Between a robot arm's elbow joint and its forearm tube, this hollow part turns the link through a right angle and lets a bundle of wires through. Taking the elbow's axis and the joint's output face as datum, the joint offers a spigot 65.93 mm across and 8 mm long with eight radial M3 threads, and the forearm offers one of 53.93 mm, also 8 mm long, with six, on an axis that crosses the elbow's at 90°, 40.85 mm above that face, with its shoulder 55 mm out; both rows of threads lie at mid-length of the spigot, half a pitch off the plane of the two axes. The elbow gives 28 N m at peak, a flat rubber band 8 mm wide must cover each row of screws, and 50 are needed a year.

A curved, hollow body with two round mouths at right angles is slow to mill, since no cutter follows the inside of the bend. I cast it in A356 in a sand mould, with one core for the wire passage, and machine only the two mouths.

The body tapers from 75 to 63 mm through the quarter turn. Its wall is 7 mm, but under 6 mm at the inside of the bend, where the sections crowd together; even that is far more than strength asks. The thinnest ring is the forearm lip, 61 mm outside and 54 mm inside: 28 N m gives about 3 MPa there before the screw holes.

Each mouth is bored 8.3 mm deep, so the spigot's shoulder seats before its end touches. The lips are 3.5 mm thick, enough for countersunk M3 heads 0.2 mm below the surface. At the joint, eight screws share 28 N m at 33 mm radius, 106 N each.

The lips are 8 mm wide and lie 1 mm below the body, so the rubber bands have a groove to sit in. The outside is painted.

The model, in build123d:

```python
"""Elbow bend."""

from dataclasses import dataclass
from math import cos, dist, radians, sin, tan
from build123d import *

BEND_RISE, BEND_REACH, BEND_WALL = 40.85, 55, 7
LIP = 8
LIP_WALL = 3.5


@dataclass(frozen=True)
class Port:
    """Where two links meet: a lip that takes a spigot, with radial screws under a rubber band."""
    name: str
    lip: float
    screws: int

    @property
    def seat(self):
        return self.lip - 2 * LIP_WALL


BEND_PORT = Port("Bend", 73, 8)
SMALL_PORT = Port("Small", 61, 6)
PITCH = {2: 0.4, 2.5: 0.45, 3: 0.5, 4: 0.7, 5: 0.8, 6: 1, 8: 1.25, 10: 1.5, 12: 1.75}
SUNK_HEAD = 2.24
SUNK_BELOW = 0.2  # a radial screw's head lies this far under the crown of its lip
HANGING = (Align.CENTER, Align.CENTER, Align.MAX)
FLIP = Rot(180, 0, 0)
TO_X = Rot(0, 90, 0)


@dataclass
class Holes:
    """A pattern of like holes. Each place lies at a mouth, with its z pointing out of the piece."""
    places: list
    d: float
    depth: float
    thread: float = 0  # tapped length
    pitch: float = 0  # of a fine thread
    sink: float = 0
    reamed: bool = False
    flat: bool = False

    @property
    def drill(self):
        if not self.thread:
            return self.d
        core = self.d - (self.pitch or PITCH[self.d])
        return round(core + 0.001, 1 if core > 3 else 2)


def outline(corners, plane=Plane.XY):
    """A sketch through corners (u, v); a third number rounds the corner, or chamfers it if negative."""
    points = []
    for k, (u, v, *size) in enumerate(corners):
        if size and size[0] < 0:
            for other in (corners[k - 1], corners[(k + 1) % len(corners)]):
                share = -size[0] / dist((u, v), other[:2])
                points.append((u + (other[0] - u) * share, v + (other[1] - v) * share))
        else:
            points.append((u, v))
    with BuildSketch(plane) as sketch:
        Polygon(*points, align=None)
        for u, v, *size in corners:
            if size and size[0] > 0:
                fillet(sketch.vertices().sort_by_distance((u, v, 0))[0], size[0])
    return sketch.sketch


def revolved(profile, mode=Mode.ADD):
    """Revolves corners (radius, z) about z."""
    revolve(outline(profile, Plane.XZ), Axis.Z, mode=mode)


def drilled(*patterns):
    for holes in patterns:
        r, core = holes.d / 2, holes.drill / 2
        mouth = [(holes.sink / 2 + 1, 1), (r, r - holes.sink / 2)] if holes.sink else [(r, 0.2)]
        wall = [(r, -holes.thread), (core, -holes.thread), (core, -holes.depth)] if 0 < holes.thread < holes.depth else [(r, -holes.depth)]
        point = 0 if holes.flat else core / tan(radians(59))
        with BuildPart(mode=Mode.PRIVATE) as hole:
            revolved([(0, mouth[0][1]), *mouth, *wall, (0, -holes.depth - point)])
        with Locations(*holes.places):
            add(hole.part, mode=Mode.SUBTRACT)


def turned(profile, *patterns):
    with BuildPart() as piece:
        revolved(profile)
        drilled(*patterns)
    return piece.part


def circle_of(diameter, count, z, facing=Location()):
    """Places on a screw circle, half a pitch off the x axis."""
    return [Rot(0, 0, (k + 0.5) * 360 / count) * Pos(diameter / 2, 0, z) * facing for k in range(count)]


def lip_holes(port, frame):
    """frame lies on the port's face and looks out of it."""
    return Holes([frame * p for p in circle_of(port.lip - 2 * SUNK_BELOW, port.screws, -LIP / 2, TO_X)], 3.4, LIP_WALL + 0.5, sink=3 * SUNK_HEAD)


def seat_profile(port):
    """The room for a spigot, with its lead-in."""
    r = port.seat / 2
    return [(0, 0), (r + 0.4, 0), (r, -0.4), (r, -LIP - 0.3), (0, -LIP - 0.3)]


def bend_ports():
    return [(BEND_PORT, FLIP), (SMALL_PORT, Pos(BEND_REACH, 0, BEND_RISE) * TO_X)]


def bend_body(wall=0):
    """The elbow between its two lips: round sections fanned through a quarter turn."""
    first, last, steps = BEND_PORT.lip / 2 + 1, SMALL_PORT.lip / 2 + 1, 6
    with BuildPart() as body:
        for k in range(steps + 1):
            turn = radians(90 * k / steps)
            outer, inner = (Vector(s * first + (BEND_REACH - LIP - s * first) * (1 - cos(turn)), 0, LIP + (BEND_RISE - LIP - s * last) * sin(turn)) for s in (-1, 1))
            with BuildSketch(Plane((inner + outer) / 2, x_dir=inner - outer, z_dir=(inner - outer).cross(Vector(0, 1, 0)))):
                Circle((inner - outer).length / 2 - wall)
        loft()
    return body.part


def elbow_bend_holes():
    return [lip_holes(port, frame) for port, frame in bend_ports()]


with BuildPart() as piece:
    add(bend_body())
    add(bend_body(BEND_WALL), mode=Mode.SUBTRACT)
    for port, frame in bend_ports():
        seat = turned(seat_profile(port))
        with Locations(frame):
            Cylinder(port.lip / 2, LIP, align=HANGING)
            add(seat, mode=Mode.SUBTRACT)
    drilled(*elbow_bend_holes())

result = piece.part
```
